At the foot of a drone's leg, a 20 mm carbon leg tube of 16 mm bore meets a 20 mm carbon skid tube, square to each other and with their axes crossing. Design the piece that joins them for good. The skid runs straight through it, lies level and extends 215 mm to either side; the leg leans 21° from upright. A hard landing brings 870 N vertically through the crossing point, which is 812 N along the leg and 312 N across it. A compass sits inside the leg tube, 14 to 32 mm from the skid's axis, and must not be disturbed. The joint meets grass, grit and hard ground. Four are made a year.

A compass inside the sleeve, only millimetres from its wall, rules out steel, so this is 6061-T6, anodised. It is turned from bar, then milled and cross-bored.

A 26 mm ring, 30 mm long, surrounds the skid, and a 24 mm sleeve reaches 36 mm up from the skid's axis. A 2 mm fillet blends them. Both bores are 20.1 mm, which leaves 0.05 mm all round for epoxy.

The leg's bore stops 12 mm from the skid's axis. The tube's end stands on that floor, so the 812 N of a landing goes in as pressure, about 7 MPa, and not as shear in the glue. The floor is thinnest over the top of the skid, at just under 2 mm. Above it the leg is bonded over 24 mm.

The ring stands 3 mm outside the skid tube. It meets the ground first and takes the wear; the price is that the skid can rock slightly on a hard floor.

The part in CadQuery (millimetres):

```python
"""Tee. The origin is where the two axes cross; Z runs up the leg, 21° from upright, and Y along the skid."""

import cadquery as cq

EDGE = 0.5
GLUE_GAP = 0.1
LEG_D = 20
TEE_RING_D, TEE_RING_L, TEE_SLEEVE_D, TEE_SLEEVE_L, TEE_BLEND = 26, 30, 24, 36, 2
TEE_FLOOR = 12  # the leg tube's stop

ring = cq.Workplane("XZ").circle(TEE_RING_D / 2).extrude(TEE_RING_L / 2, both=True)
sleeve = cq.Workplane("XY").circle(TEE_SLEEVE_D / 2).extrude(TEE_SLEEVE_L)
skid_bore = cq.Workplane("XZ").circle((LEG_D + GLUE_GAP) / 2).extrude(TEE_RING_L / 2, both=True)
leg_bore = (
    cq.Workplane("XY", origin=(0, 0, TEE_FLOOR))
    .circle((LEG_D + GLUE_GAP) / 2)
    .extrude(TEE_SLEEVE_L)
)

tee = (
    ring.union(sleeve)
    .edges("%BSPLINE")
    .fillet(TEE_BLEND)
    .cut(skid_bore)
    .cut(leg_bore)
    .faces("<Y or >Y or >Z")
    .edges()
    .chamfer(EDGE)
)

result = tee
```
